The user switches a palm-sized drone on through its top cover, by pressing a small board switch that takes 4 N and travels 0.25 mm. Taking the switch's resting top as datum, the cover's surface is 13.3 mm above it and falls 8.5° to the tail; a round well of 6.5 mm, centred over the switch, has its floor at 10.2 mm, and a sleeve below, 6.5 mm long across the drone and 2.5 mm wide inside with rounded ends, finishes at 6.1 mm. The part goes in from outside after the cover is closed, must stay in when the drone is upside down, must not be driven through the cover by a hard press, and should be recognisable by touch. We need 200,000 a year.

Fitting from outside into a closed hull calls for a snap. The button is injection moulded in ABS, with a skirt and legs about 1 mm thick.

The 6.2 mm head has 0.15 mm of play a side in the well, and its top is cut at the cover's 8.5°. A 0.35 mm groove forms the power symbol, which the finger can feel.

Two legs pass through the sleeve, whose flat sides keep the button from turning. Their barbs bend in by about 0.42 mm over 5 mm of leg. Each leg is a slice of a ring, whose inner corners lie 0.71 mm from its neutral axis: 3 × 0.71 × 0.42 / 5² = 3.6% strain, once. ABS yields at about 2.5%, so a leg may keep some of the bend, but at most 0.42 × (1 − 2.5 / 3.6) = 0.13 mm, and the barbs still hook by over 0.2 mm. They then sit 0.4 mm below the sleeve's edge, so the button floats a little but can't fall out.

A slim stem, 1.7 mm at its tip, reaches the switch. The skirt ends 0.5 mm above the well's floor, which leaves the switch its 0.25 mm; switch and board bear a hard press first, and the floor stops the button if they give 0.25 mm more. The gate lies in a pocket 0.5 mm deep, so its stub can't rub in the well.

CAD program (CadQuery, mm):

```python
"""Power button, upright as fitted. z = 0 lies 30.5 mm below the switch's resting top, on the switch's axis; the tail is towards +y."""

import math
import cadquery as cq

WALL = 1  # nominal, of skirt and legs
DRAFT, BOSS_DRAFT, SHUT_DRAFT = 0.6, 0.9, 3  # walls and ribs; bosses and bores; edges of openings, where the mould's halves shut on each other
LEAN, TAPER, SHUT = (math.tan(math.radians(a)) for a in (DRAFT, BOSS_DRAFT, SHUT_DRAFT))
BUTTON_D = 6.2
BUTTON_Z = 43.8
BUTTON_SLOPE = 8.5
BUTTON_FLOAT = 0.4
BUTTON_SKIRT_Z, BUTTON_CATCH_Z, BUTTON_LEG_W, BUTTON_BARB = 41.2, 36.6, 2.2, 0.55
BUTTON_POCKET_W, BUTTON_POCKET_H, BUTTON_POCKET_DEPTH = 2, 1.1, 0.5  # sinks the gate's vestige below the skirt's running face
BOARD_T = 0.8
FLIGHT_Z = 27.2
SWITCH_H = 2.5
FLIGHT_TOP = FLIGHT_Z + BOARD_T


def pin(d, z0, z1):
    """A drafted boss or hole, d across at z1 and wider towards its root at z0."""
    height = abs(z1 - z0)
    cone = cq.Solid.makeCone(d / 2 + height * TAPER, d / 2, height, cq.Vector(0, 0, z0), cq.Vector(0, 0, z1 - z0))
    return cq.Workplane(obj=cone)


BUTTON_FOOT_Z, BUTTON_BARB_Z = FLIGHT_TOP + SWITCH_H, BUTTON_CATCH_Z - BUTTON_FLOAT


def button_plane(above=0.0):
    slope = math.radians(BUTTON_SLOPE)
    normal = cq.Vector(0, math.sin(slope), math.cos(slope))
    return cq.Plane(cq.Vector(0, 0, BUTTON_Z) + normal * above, cq.Vector(1, 0, 0), normal)


def space_over(plane):
    """All that lies above a sloping plane."""
    return cq.Workplane(plane).rect(20, 20).extrude(10)


def button_legs():
    """The width of the button's two legs, which narrow towards their tips."""
    root_z, tip_z = BUTTON_SKIRT_Z + 0.1, BUTTON_BARB_Z - 3
    root = BUTTON_LEG_W / 2 + 0.03
    tip = root - (root_z - tip_z) * SHUT
    return (
        cq.Workplane("YZ")
        .polyline([(-tip, tip_z), (tip, tip_z), (root, root_z), (-root, root_z)])
        .close()
        .extrude(6, both=True)
    )


def button_pocket():
    height = BUTTON_POCKET_H + 1
    y0, y1 = BUTTON_D / 2 - BUTTON_POCKET_DEPTH, BUTTON_D
    spread = 2 * height * SHUT
    return (
        cq.Workplane("XY", origin=(0, (y0 + y1) / 2, BUTTON_SKIRT_Z - 1))
        .rect(BUTTON_POCKET_W + spread, y1 - y0 + spread)
        .extrude(height, taper=SHUT_DRAFT)
    )


r, tip_z = BUTTON_D / 2, BUTTON_BARB_Z - 1.5

# keeps the wall behind the pocket
wall_y = r - BUTTON_POCKET_DEPTH - WALL + 0.1
pocket_wall = (
    cq.Workplane("YZ")
    .polyline([(wall_y, tip_z - 1), (r, tip_z - 1), (r, 45), (wall_y - (45 - tip_z + 1) * LEAN, 45)])
    .close()
    .extrude(r, both=True)
)
hollow = (
    pin(BUTTON_D - 2 * WALL - 0.05, tip_z - 1, 45)
    .cut(pocket_wall)
    .cut(space_over(button_plane(-WALL - 0.3)))
)

button = (
    cq.Workplane("XZ")
    .polyline([
        (0, tip_z),
        (r - 0.05, tip_z),
        (r + BUTTON_BARB, BUTTON_BARB_Z - 0.3),
        (r + BUTTON_BARB, BUTTON_BARB_Z),
        (r + 0.05, BUTTON_BARB_Z),
        (r - 0.04, 45),
        (0, 45),
    ])
    .close()
    .revolve(360, (0, 0, 0), (0, 1, 0))
    .cut(space_over(button_plane()))
)

# two legs snap into the shell from outside
beside_legs = (
    cq.Workplane("XY", origin=(0, 0, tip_z - 1))
    .circle(5)
    .extrude(BUTTON_SKIRT_Z - tip_z + 1)
    .cut(button_legs())
)
button = button.cut(beside_legs).cut(hollow).cut(button_pocket())
button = button.union(pin(1.7, BUTTON_Z - 0.8, BUTTON_FOOT_Z))  # stem to the switch

# the power symbol
symbol = (
    cq.Sketch()
    .circle(BUTTON_D / 2 + 0.3)
    .circle(BUTTON_D / 2 - 0.55, mode="s")
    .push([(0, -BUTTON_D / 2)])
    .rect(3, 3, mode="s")
    .reset()
    .push([(0, -1.3)])
    .slot(3.6 - 0.7, 0.7, angle=90)
    .reset()
)
for face in symbol:
    sloping = face.moved(cq.Location(button_plane(-0.35)))
    button = button.cut(cq.Workplane(obj=cq.Solid.extrudeLinear(sloping, cq.Vector(0, 0, 1))))

result = button
```
